This part joins a disc brush to its drive hub on a floor scrubber. A cleaner pushes the brush on and pulls it off by hand; it must hang by itself when lifted.

Heights are from the hub's lower face, on the brush axis. The hub is 84 mm across and has six 6 mm studs on a 37 mm radius, standing 4.5 mm down. Below it a fixed cap, 54.6 mm across, ends in a 56 mm bead 14.5 mm down; the cap's end is at 17.5 mm. The brush block's underside lies 4.5 mm up; its bore is 124 mm, and bristles begin at 204 mm. It has six 3.3 mm pilot holes on an 89 mm radius, turned 9° from the studs.

Torque is 12 N m, 25 N m at peak. Water drips in from above at 54 mm radius and must reach the bristles. Stay within 20 mm below the hub face. We need 2,000 a year, in wet detergent.

Hand release, wet detergent and 2,000 a year suit one PP moulding with its own snap fingers.

A 3 mm web, 196 mm across, fits inside the bristles and screws to the block. Its middle drops into a toothed cup with a 2.5 mm floor, on which the hub sits. Six 6.6 mm holes take the studs. At 25 N m each stud pushes with 25/(0.037 × 6) = 113 N, only 7.5 MPa on the floor.

Twelve fingers, 1.2 mm thick, hang round the cap and catch 0.6 mm behind its bead. Each is an arc, so its inner edges lie 0.96 mm from its neutral axis. Bending over the bead strains them by 3 × 0.96 × 0.6/11² = 1.4%, which PP stands many times. I estimate a pull of 60 N, still to be tested.

Ten 7 mm holes between the teeth let the flung water fall inside the bristles. Twenty radial ribs and a ring stiffen the web from below.

The model, in FreeCAD:

```python
"""Brush coupling."""

import math
import FreeCAD as App
import Part
from FreeCAD import Vector

O = Vector(0, 0, 0)
Z = Vector(0, 0, 1)


def rod(d, start, way, length):
    return Part.makeCylinder(d / 2, length, Vector(*start), way)


def polar(r, angle, centre=(0, 0)):
    return centre[0] + r * math.cos(math.radians(angle)), centre[1] + r * math.sin(math.radians(angle))


def ring_of(r, count, first=0, centre=(0, 0)):
    return [polar(r, first + 360 * k / count, centre) for k in range(count)]


def outline(points):
    return Part.makePolygon([*points, points[0]])


def oblong(u0, u1, v0, v1, z):
    return outline([Vector(u0, v0, z), Vector(u1, v0, z), Vector(u1, v1, z), Vector(u0, v1, z)])


def grown(points, by):
    """The polygon with every side moved out by that much."""
    out = []
    for a, p, b in zip([points[-1], *points], points, [*points[1:], points[0]]):
        m, n = (Vector(q[1] - o[1], o[0] - q[0], 0).normalize() for o, q in ((a, p), (p, b)))
        shift = (m + n) * (by / (1 + m.dot(n)))
        out.append((p[0] + shift.x, p[1] + shift.y))
    return out


def tapered(*levels):
    """Ruled through the outlines."""
    return Part.makeLoft(list(levels), True, True)


def turned(profile):
    """(radius, z) revolved about z."""
    return Part.Face(outline([Vector(r, 0, z) for r, z in profile])).revolve(O, Z, 360)


BLOCK_Z = -40
STAR_Z = -47
RIB_Z = -52
STAR_WALL = 2.5
STAR_TEETH = 20
BRUSH_STUDS = ring_of(37, 6)
CAP_END = -62
BEAD_R, BEAD_Z, FINGERS, FINGER_T, CATCH = 28, -59, 12, 1.2, 0.6  # the brush hangs on the cap's bead by a ring of fingers, and pulls off with about 60 N
COUPLING_BOLTS = ring_of(89, 6, 9)


def coupling_form():
    """Drawn as it hangs: the toothed centre, the ribs and the fingers point down. z = 0 lies 44.5 above the hub's lower face."""
    pitch, web, bore = 360 / STAR_TEETH, BLOCK_Z - 3, BEAD_R + 0.2
    teeth = [polar(r, k * pitch + a) for k in range(STAR_TEETH) for r, a in ((46, -5.6), (59, -4), (59, 4), (46, 5.6))]
    drains = ring_of(57, STAR_TEETH // 2, pitch / 2)  # the water is flung out to these, and falls inside the bristles

    def star(by, z):
        return outline([Vector(x, y, z) for x, y in grown(teeth, by)])

    rib = tapered(oblong(57, 79, -0.8, 0.8, RIB_Z + 2), oblong(56.8, 79, -1, 1, web + 1))
    skirt_end = BEAD_Z - 0.15
    skirt = Part.makeCone(bore + FINGER_T - 0.2, bore + FINGER_T, STAR_Z + 1 - skirt_end, Vector(0, 0, skirt_end))
    slit = Part.Face(outline([Vector(20, -2.2, CAP_END), Vector(20, 2.2, CAP_END),
                              Vector(20, 1.8, STAR_Z), Vector(20, -1.8, STAR_Z)])).extrude(Vector(15, 0, 0))
    outside = rod(196, (0, 0, web), Z, 3).multiFuse([
        tapered(star(-0.2, STAR_Z), star(0, web + 1)),
        turned([(78.2, RIB_Z), (79.8, RIB_Z), (80, web + 1), (78, web + 1)]),
        skirt,
        *(rib.rotated(O, Z, k * pitch) for k in range(STAR_TEETH))])
    holes = [rod(d, (*p, RIB_Z - 1), Z, 20) for d, spots in ((6.6, BRUSH_STUDS), (7, drains), (4.6, COUPLING_BOLTS)) for p in spots]
    inside = tapered(star(-STAR_WALL, STAR_Z + STAR_WALL), star(0.2 - STAR_WALL, BLOCK_Z + 1))
    # The core forms the catches
    throat = turned([(0, BEAD_Z - 1), (bore, BEAD_Z - 1), (bore, skirt_end), (BEAD_R - CATCH, BEAD_Z + 0.55),
                     (BEAD_R - CATCH, BEAD_Z + 1.7), (bore - 0.1, BEAD_Z + 3.6), (bore, STAR_Z + 1), (bore, BLOCK_Z), (0, BLOCK_Z)])
    slits = [slit.rotated(O, Z, 360 * k / FINGERS) for k in range(FINGERS)]
    return outside.cut(holes).cut(inside).cut(throat).cut(slits).removeSplitter()


result = coupling_form()
Part.show(result)
```
